Users of a small glider open its belly to take out the cell. This lid shuts that opening. Millimetres: u forward from the surrounding tray's rear end, w up from its underside.

- Opening: u 14.8 to 55.2, 6.2 wide, in a floor 1.1 thick.
- Front sill: the space above it is free over a width of 4.6, forward to u 57.8 and up to w 2.6, ahead of u 55.1 up to w 2.9.
- A fixed bridge crosses at u 20.4 to 21.8, from w 1.05 to 2.8. In front of it a circuit board reaches down to w 2.8 as far as u 24.2.
- Behind the bridge, the space up to w 7.8 is free.
- The battery leads loop below a plug at u 26.5, whose underside is at w 1.05, and need room down to w −1.
- The foam belly stands at least 2 proud of the tray from u 15 to 32; nothing may reach below it.
- Hold a loose 2.5 g cell in a hard landing, 4 N.
- Open and shut without tools or separate fasteners; moulds have no side cores. 200,000 a year.

Latch and lid are one piece, so the material must flex again and again: polypropylene, injection moulded. The mould pulls across the width, which forms hairpin, barb and tongue without side cores.

The lid is a 1 mm plate. At the front a tongue, 3.6 mm wide, reaches 2.2 mm over the sill. The rear swings up until a 0.7 mm barb snaps over the floor's edge. The barb sits on a hairpin spring, 1.3 mm thick and 7.3 mm high; folding the spring gives it length within the short space behind the bridge. A fingernail on its tab frees it with an estimated 3.5 N. The cell's 4 N bends the plate with about 26 N·mm over 0.97 mm³, 27 MPa, near its yield; both need testing.

If the lid were pushed aft, the tongue could leave the sill. A rib in front of the bridge stops it after 0.2 mm. Under the plug the plate dips into a trough 2 mm deep for the leads, with its floor at w −1 and its underside at w −2, no lower than the foam.

The part in CadQuery (millimetres):

```python
"""Battery lid."""

import math
import cadquery as cq

FRAME_W = 8.2
FLOOR = 1.1
WALL = 1
OPENING = (14.8, 55.2)
BRIDGE_U = (20.4, 21.8)
LID_T = 1
LID_PLAY = 0.2
STOP_TOP = 2.4  # the lid's rib, which butts on the bridge
TROUGH, TROUGH_FLOOR, TROUGH_DEPTH = (25.7, 31.4), (26.9, 29.4), 1  # the lid's room for the cell's leads, its depth counted down from w 0; the plug stands on its rear edge
TONGUE_L, TONGUE_W = 2.2, 3.6
LATCH_T = 1.3
LATCH_GAP = 1.4
LATCH_H = 7.3
LATCH_W = 5.6
LATCH_BARB = 0.7
LATCH_TAB = 1.4
INNER_W = FRAME_W - 2 * WALL
LATCH_U, LATCH_R = OPENING[0] + 2 * LID_PLAY, LATCH_GAP / 2 + LATCH_T


def make_battery_lid():
    """Its tongue goes over the frame's front sill; the rear end swings up until the hairpin's barb catches. A rib ahead of the bridge keeps it from sliding aft."""
    root, sill, over = LATCH_U + 2 * LATCH_R - LATCH_T / 2, OPENING[1], FLOOR + LID_PLAY
    stop, (t0, t1), (f0, f1), bevel = BRIDGE_U[1] + LID_PLAY, TROUGH, TROUGH_FLOOR, LID_T / 2
    points = [(root, LID_T), (root, 0), (t0 - 2 * bevel, 0), (f0 - bevel, -TROUGH_DEPTH - LID_T), (f1 + bevel, -TROUGH_DEPTH - LID_T), (t1 + bevel, 0),
              (sill - 0.4, 0), (sill - LID_PLAY, LID_T), (t1, LID_T), (f1, -TROUGH_DEPTH), (f0, -TROUGH_DEPTH), (t0, LID_T),
              (stop + LID_T, LID_T), (stop + LID_T, STOP_TOP), (stop + 0.3, STOP_TOP), (stop, STOP_TOP - 0.4), (stop, LID_T)]

    # each half narrows by 0.6 degrees towards its side
    depth = INNER_W / 2 - LID_PLAY
    middle = cq.Wire.makePolygon([cq.Vector(u, 0, w) for u, w in points], close=True)
    side = middle.offset2D(-depth * math.tan(math.radians(0.6)), "intersection")[0].translate(cq.Vector(0, -depth, 0))
    plate = cq.Workplane(obj=cq.Solid.makeLoft([middle, side])).mirror("XZ", union=True)

    back, neck, tip = sill - 1.3, sill - LID_PLAY / 2, sill + TONGUE_L
    tongue = (
        cq.Workplane("XZ")
        .polyline([(back, LID_T / 2), (neck - 0.3, LID_T / 2), (neck, LID_T), (neck, over), (tip - 0.3, over), (tip, over + 0.3), (tip, over + LID_T), (back, over + LID_T)])
        .close()
        .extrude(TONGUE_W / 2, both=True)
    )

    # hairpin spring with its barb, and a tab for the fingernail
    barb, pad, leg = OPENING[0] - LATCH_BARB, OPENING[0] + LID_PLAY / 2, LATCH_U + LATCH_T
    mid, bend, end = LATCH_U + LATCH_R, LATCH_H - LATCH_R, LATCH_U + 2 * LATCH_R
    hairpin = (
        cq.Workplane("XZ")
        .moveTo(LATCH_U, 0)
        .lineTo(LATCH_U, bend)
        .threePointArc((mid, LATCH_H), (end, bend))
        .lineTo(end, 0)
        .lineTo(end - LATCH_T, 0)
        .lineTo(end - LATCH_T, bend)
        .threePointArc((mid, bend + LATCH_GAP / 2), (leg, bend))
        .lineTo(leg, 0)
        .close()
        .extrude(LATCH_W / 2, both=True)
    )
    catch = (
        cq.Workplane("XZ")
        .polyline([(LATCH_U, over + 2.4), (barb, over + 0.55), (barb, over + 0.2), (pad, over), (pad, 0), (LATCH_U, -LATCH_TAB), (leg, -LATCH_TAB), (leg, over)])
        .close()
        .extrude(LATCH_W / 2, both=True)
    )
    return plate.union(tongue).union(hairpin.union(catch))


result = make_battery_lid()
```
